- A foot that carries one side of a robot's deck and stays in place when the deck is lifted off.
- Datum: a 6 mm steel pin, which stands 10 mm out of a pedestal's flat face.
- An M3 screw comes through a 4 mm hole in the pedestal, 9 mm below the pin, and reaches 5 mm past its face.
- The deck's underside is 26 mm above the pin. Its two M3 x 8 screws come down through 3 mm of deck, 11 mm from the pedestal's face, 19 mm to each side of the pin.
- Two of the four feet sit turned by 2.7° about the pin, for a sloping deck.
- A shelf lies 24 mm below the pin. The foot on the robot's other side leaves 87 mm from face to centre and beyond.
- Load: up to 10 N of payload, plus part of the deck.
- The deck comes off often, so its threads must last.
- 20 a year, for dry rooms.

Ten newtons is little, so PLA will do. What matters is that the lug keeps its angle and its threads survive.

Pin and screw share the work: the pin places the lug, in a bore reamed to 6.1 mm, and the M3 screw 9 mm below it clamps it to the pedestal, which stops it turning. The lower end is round about the pin, with a radius of 14 mm, so the same piece fits level or turned by 2.7° and stays 10 mm above the shelf. That turn moves the M3 screw 0.42 mm sideways, and the pedestal's 4 mm hole gives it 0.5 mm.

It is 21 mm thick, which holds the pin's full 10 mm and puts the deck's screws near the middle. The top widens to 47 mm to reach them. Brass inserts take all three screws, as bare plastic threads would wear out.

It is printed on its side, with the pin's bore upright, so the bore comes out round before reaming.

The part in CadQuery (millimetres):

```python
"""Deck lug."""

import cadquery as cq

LEAD = 0.4
M3_HOLE = 3.4
REAMED = 0.1  # play of a shaft or dowel in a reamed print
INSERT_D, INSERT_L = 4, 5
DECK_Z = 100
PIVOT_Z, PIVOT_D, PIVOT_L, PIVOT_DEPTH = 71, 6, 24, 14
PEDESTAL_X = (54, 74)
LUG_X, LUG_R, LUG_SCREW_X, LUG_SCREW_V = (33, PEDESTAL_X[0]), 14, 43, 19
LOCK_DROP = 9
DECK_T = 3


DECK_UNDER = DECK_Z - DECK_T - PIVOT_Z


def make_deck_lug():
    """About its pivot; x runs from its face at the pedestal."""
    width = LUG_X[1] - LUG_X[0]
    flange_v = LUG_SCREW_V + 4.5
    pivot_d = PIVOT_D + REAMED
    screw_x = LUG_SCREW_X - LUG_X[1]
    return (
        cq.Workplane("YZ")
        .moveTo(-LUG_R, 0)
        .threePointArc((0, -LUG_R), (LUG_R, 0))
        .lineTo(LUG_R, DECK_UNDER - 8)
        .lineTo(flange_v, DECK_UNDER - 8)
        .lineTo(flange_v, DECK_UNDER)
        .lineTo(-flange_v, DECK_UNDER)
        .lineTo(-flange_v, DECK_UNDER - 8)
        .lineTo(-LUG_R, DECK_UNDER - 8)
        .close()
        .extrude(-width)
        # pivot bore with its lead-in chamfer
        .copyWorkplane(cq.Workplane("YZ"))
        .pushPoints([(0, 0)])
        .cskHole(pivot_d, pivot_d + 2 * LEAD, 90, depth=PIVOT_L + 1 - PIVOT_DEPTH)
        # holes for heat-set inserts, with room for the screws' tips
        .copyWorkplane(cq.Workplane("YZ"))
        .pushPoints([(0, -LOCK_DROP)])
        .cboreHole(M3_HOLE, INSERT_D, INSERT_L, depth=8)
        .copyWorkplane(cq.Workplane("XY", origin=(0, 0, DECK_UNDER)))
        .pushPoints([(screw_x, -LUG_SCREW_V), (screw_x, LUG_SCREW_V)])
        .cboreHole(M3_HOLE, INSERT_D, INSERT_L, depth=8)
    )


result = make_deck_lug()
```
